This propeller tips a small indoor helicopter forward or back, so it must blow both up and down. It is driven directly by an upright motor with a knurled Ø0.7 mm shaft that stands 2.7 mm out of its face; the motor gives 0.03 mNm at 35,000 rpm in either direction, and its housing ends 0.1 mm above that face. The shaft is 48 mm behind the mast. Main blades sweep out to 42.5 mm from the mast, no lower than 3.7 mm above the motor's face. The disc may be 23 mm across, and 200,000 propellers are wanted each year.

Since it must push both ways, I give the blades a flat section without camber, 0.6 mm thick. Seen from above they are ellipses, 3.6 mm wide, on a 20 mm disc. The pitch falls from 20° at the axis to 10° at the tip, because the tip moves fastest.

The disc reaches under the main rotor, so the blades sit low on their hub. Their highest edge is about 2.1 mm above the motor's face, which leaves more than 1.5 mm under the main blades. The taller hub stands outside their sweep.

The hub is 2.3 mm across and starts 0.4 mm above the motor's face, so it clears the housing. Its 0.68 mm bore presses on the knurled shaft over 2.3 mm and is closed at the top, which sets the height. PA6 is tough enough for knocks, and a two-part mould divides along the middle of the twisted blades.

The part in build123d (millimetres):

```python
"""Tail propeller. The origin lies on its axis at the blades' mid-height, 1.3 above the motor's face, and z points up.
The constants that end in _Z are heights above the ground; TAIL_MOTOR_Z is the motor's face."""

import functools
from math import radians, tan
from build123d import *

PROP_D = 20
LEAD_IN = 0.15
PRESS = 0.02
TAIL_MOTOR_L = 8
TAIL_AXLE_D = 0.7
TAIL_AXLE_OUT = 2.7
CUP_Z = 16.9
CUP_FLOOR = CUP_Z + 0.6
CUP_LEDGE = 0.4
TAIL_MOTOR_Z = CUP_FLOOR + CUP_LEDGE + TAIL_MOTOR_L
PROP_Z = 27.2  # the blades' mid-height; they sit low on their hub, to pass under the main blades
PROP_HUB_D, PROP_HUB_Z, PROP_CHORD, PROP_T, PROP_PITCH = 2.3, (26.3, 29.1), 3.6, 0.6, (-20, -10)
BOTTOM = (Align.CENTER, Align.CENTER, Align.MIN)


def outline(points, radius=0.0):
    if sum(a[0] * b[1] - b[0] * a[1] for a, b in zip(points, [*points[1:], points[0]])) < 0:
        points = points[::-1]
    with BuildSketch() as shape:
        Polygon(*points, align=None)
        if radius:
            fillet(shape.vertices(), radius)
    return shape.sketch


def disc(at, d):
    with BuildSketch() as shape:
        with Locations(at):
            Circle(d / 2)
    return shape.sketch


def upright(sketch, z0, z1, mode=Mode.ADD):
    """Extrudes a plan from z0 to z1."""
    extrude(Plane.XY.offset(z0) * sketch, z1 - z0, dir=(0, 0, 1), mode=mode)


def seat(at, d, mouth, floor, mode=Mode.SUBTRACT, lead=LEAD_IN):
    """An upright bore of diameter d, with a lead-in at its mouth."""
    upright(disc(at, d), *sorted((mouth, floor)), mode)
    with Locations(Plane((*at, mouth), z_dir=(0, 0, floor - mouth))):
        Cone(d / 2 + lead, d / 2, lead, align=BOTTOM, mode=mode)


def prop_sheet(upper=0.5, lower=-0.5):
    """One twisted blade's sheet, from the axis to past the tip."""
    sections = []
    for share in (0, 0.5, 1.1):
        rise = PROP_CHORD * tan(radians(PROP_PITCH[0] + (PROP_PITCH[1] - PROP_PITCH[0]) * share))
        corners = [(-PROP_CHORD, lower * PROP_T - rise), (PROP_CHORD, lower * PROP_T + rise), (PROP_CHORD, upper * PROP_T + rise), (-PROP_CHORD, upper * PROP_T - rise)]
        sections.append(Plane.YZ.offset(share * PROP_D / 2) * outline(corners))
    with BuildPart() as sheet:
        loft(sections)
    return sheet.part


@functools.cache
def make_propeller():
    with BuildPart() as blade:
        add(prop_sheet())
        with BuildSketch(Plane.XY.offset(-PROP_CHORD)):
            with Locations((PROP_D / 4 + 0.1, 0)):
                Ellipse(PROP_D / 4 - 0.1, PROP_CHORD / 2)
        extrude(amount=2 * PROP_CHORD, mode=Mode.INTERSECT)
    with BuildPart() as propeller:
        upright(disc((0, 0), PROP_HUB_D), PROP_HUB_Z[0] - PROP_Z, PROP_HUB_Z[1] - PROP_Z)
        fillet(propeller.edges().sort_by(Axis.Z)[-1], 0.3)
        add([blade.part, blade.part.rotate(Axis.Z, 180)])
        seat((0, 0), TAIL_AXLE_D - PRESS, PROP_HUB_Z[0] - PROP_Z, TAIL_MOTOR_Z + TAIL_AXLE_OUT - PROP_Z)
    return propeller.part


result = make_propeller()
```
